A crossed roller bearing carries the tool flange of a welding robot. This piece holds its outer ring in the wrist housing. Datum: the flange's axis; mm.
- Outer ring: 75 to 90 across. It stands 0.2 proud of the housing's face, less up to 0.12 for its tolerance, and must always be gripped.
- Housing face: corners (±62, ±52) with radius 26, and (0, ±58) with radius 100, milled off flat at y = ±57.
- Six M4 threads, 10 deep: (±42, ±36), (±54, 0).
- Tool flange: 74 across, turning within the retainer's plane.
- A 4 mm pin, pushed in parallel to the axis at +y, bridges the gap to set the flange's zero. The flange has a half-round notch for it, of radius 2, centred on its rim.
- Tilting moment up to 34 N·m. Spatter falls on it.

The job is a flat clamp, so a laser-cut plate does it without machining. It is 4 mm S235, tumbled to take off the edges, then blackened and oiled.

- The bore is 78 mm. It laps 6 mm over the ring, or 2 mm at the zero notch, yet leaves 2 mm to the turning flange.
- The plate has no step. It touches the ring first. Well below full torque the screws bend its rim down onto the housing, so roughly half of their force goes into the ring and the rest into the housing. Even a ring 0.12 mm short still stands 0.08 mm proud.
- The outline follows the housing 1 mm inside its edge, or 0.5 mm at the milled flats, so it never overhangs.
- A 4 mm wide notch in the bore at +y serves to set the zero, but a round pin can't do that. Midway across the 2 mm gap it has 2 − √(2² − 1²) ≈ 0.27 mm of play at each notch, so the flange can still turn by 0.54 / 38 rad ≈ 0.8° each way. The zero pin's designer is therefore asked for a key in its place, 4 mm wide and 7.5 mm long with round ends. From end to end the two notches measure 8 mm, which leaves it 0.5 mm of room. Pushed toward the axis, it fills the flange's notch and has 1.5 mm of straight side in the plate's, so the flange can't turn past it.

The moment pulls with roughly 34 / 0.09 ≈ 380 N on one side, which is little for M4 screws.

CAD program (FreeCAD, mm):

```python
"""Bearing retainer."""

import math
import FreeCAD as App
import Part
from FreeCAD import Vector


def polar(radius, angle, about=Vector(0, 0, 0)):
    return about + Vector(radius * math.cos(math.radians(angle)), radius * math.sin(math.radians(angle)), 0)


def notch(centre, angle, r):
    """A slot with round ends of radius r, from the centre to 2 r farther out at that angle."""
    far = polar(2 * r, angle, centre)
    a, b = polar(r, angle - 90, centre), polar(r, angle - 90, far)
    c, d = polar(r, angle + 90, far), polar(r, angle + 90, centre)
    return Part.Face(Part.Wire([
        Part.LineSegment(a, b).toShape(),
        Part.Arc(b, polar(r, angle, far), c).toShape(),
        Part.LineSegment(c, d).toShape(),
        Part.Arc(d, polar(r, angle + 180, centre), a).toShape(),
    ]))


CLEAR = {3: 3.4, 4: 4.5, 5: 5.5, 6: 6.6, 8: 9, 10: 11, 12: 12.5, 14: 15.5, 16: 17.5}
WRIST_PIN = 4
WRIST_PLAN = [(62, -52, 26), (62, 52, 26), (0, 58, 100), (-62, 52, 26), (-62, -52, 26), (0, -58, 100)]
RETAINER_SCREWS = [(x, y) for x in (-42, 42) for y in (-36, 36)] + [(-54, 0), (54, 0)]
RETAINER_T, RETAINER_BORE, J6_ZERO = 4, 78, notch(Vector(0, 37, 0), 90, WRIST_PIN / 2)


def normal(a, b):
    """The outward normal of the side from a to b of a counterclockwise outline."""
    return Vector(b[1] - a[1], a[0] - b[0], 0).normalize()


def arcs(nodes, inset=0.0):
    """An outline as (start, middle, end) for each node; straight lines join them."""
    out = []
    for last, node, following in zip(nodes[-1:] + nodes[:-1], nodes, nodes[1:] + nodes[:1]):
        u, v, r = node
        before, after = normal(last, node), normal(node, following)
        middle = (before + after).normalize()
        centre = Vector(u, v, 0) - middle * (r / middle.dot(before))
        out.append([centre + n * (r - inset) for n in (before, middle, after)])
    return out


def outline(nodes, inset=0.0):
    parts, edges = arcs(nodes, inset), []
    for points, following in zip(parts, parts[1:] + parts[:1]):
        edges.append(Part.Arc(*points).toShape())
        edges.append(Part.LineSegment(points[2], following[0]).toShape())
    return Part.Wire(edges)


retainer = Part.Face(outline(WRIST_PLAN, inset=1)).extrude(Vector(0, 0, RETAINER_T))
retainer = retainer.cut(Part.makeCylinder(RETAINER_BORE / 2, RETAINER_T))
retainer = retainer.cut(J6_ZERO.extrude(Vector(0, 0, RETAINER_T)))
for x, y in RETAINER_SCREWS:
    retainer = retainer.cut(Part.makeCylinder(CLEAR[4] / 2, RETAINER_T, Vector(x, y, 0)))

result = retainer
Part.show(result)
```
